- Purpose: a protective-earth point anywhere on a cabinet frame of anodised slotted aluminium profile. Straps to doors and panels end here.
- The frame's face is flat and 40 mm wide, with an 8.2 mm slot down its middle. A double nut in the slot has two M5 threads 32 mm apart; its teeth bite through the anodising.
- A bought steel earthing stud, M5 × 10 with a 12 mm flange 1 mm thick, is welded on midway between those threads and points away from the frame.
- A crimped ring lug sits on the stud's flange under an M5 nut. Its barrel runs down along the slot to 16 mm from the stud's axis, about 1 mm above this part's face.
- The path from stud to nut must conduct for the machine's life in dry indoor air.
- Nine in each machine, 540 a year.

The stud has to be welded to something, and the frame is aluminium. A small S235 steel plate takes the weld, bridges the slot, and passes the current through its two screws into the toothed nut.

It is 26 × 64 × 4 mm, cut by laser. The width leaves 8.9 mm bearing on each side of the slot and stays inside the 40 mm face.

The lug's barrel ends right over the lower screw, only 1 mm above the plate. A button head would stand 2.75 mm high and foul it, so both screws are countersunk. The 90° sink is 11.2 mm across and 2.85 mm deep, which sets the thickness: 4 mm leaves 1.15 mm under it, while a 2 mm sheet is thinner than the sink is deep. Between the stud's flange and each sink 4.4 mm of flat remains.

Zinc plating keeps the contact faces from rusting, and unlike paint it conducts.

CAD program (build123d, mm):

```python
"""Earth plate. Carries an earth stud over a slot of the frame; the slot nut's teeth make the contact."""

from build123d import *

DOUBLE_NUT_PITCH = 32
CLEAR = {3: 3.4, 4: 4.5, 5: 5.5, 6: 6.6, 8: 9}  # clearance holes
EARTH_PLATE = (26, 64, 4)
X, Y, Z = Vector(1, 0, 0), Vector(0, 1, 0), Vector(0, 0, 1)


def at(point, out=Z, across=None):
    """A place whose z points along out. On an upright face its y points up."""
    out = Vector(out).normalized()
    if across is None:
        across = X if abs(out.Z) > 0.999 else Z.cross(out)
    return Plane(Vector(point), Vector(across), out).location


def span(size, middle=0):
    return middle - size / 2, middle + size / 2


def countersinks(points, way, size, deep):
    with Locations(*[at(p, -Vector(way)) for p in points]):
        CounterSinkHole(CLEAR[size] / 2, 1.12 * size, deep, 90)


def prism(sketch, axis, ends, mode=Mode.ADD):
    """Extrudes a sketch between two coordinates: along "x" it lies in y, z; along "y" in x, z; along "z" in x, y."""
    plane, way = {"x": (Plane.YZ, X), "y": (Plane.XZ, Y), "z": (Plane.XY, Z)}[axis]
    extrude(Pos(way * min(ends)) * (plane * sketch), amount=abs(ends[1] - ends[0]), dir=way, mode=mode)


def rounded(wide, high, radius, middle=(0, 0)):
    with BuildSketch() as sketch:
        with Locations(middle):
            RectangleRounded(wide, high, radius)
    return sketch.sketch


EARTH_PLATE_SCREWS = [(0, y, EARTH_PLATE[2]) for y in span(DOUBLE_NUT_PITCH)]

wide, high, thick = EARTH_PLATE
with BuildPart() as plate:
    prism(rounded(wide, high, 3), "z", (0, thick))
    countersinks(EARTH_PLATE_SCREWS, -Z, 5, thick)

result = plate.part
```
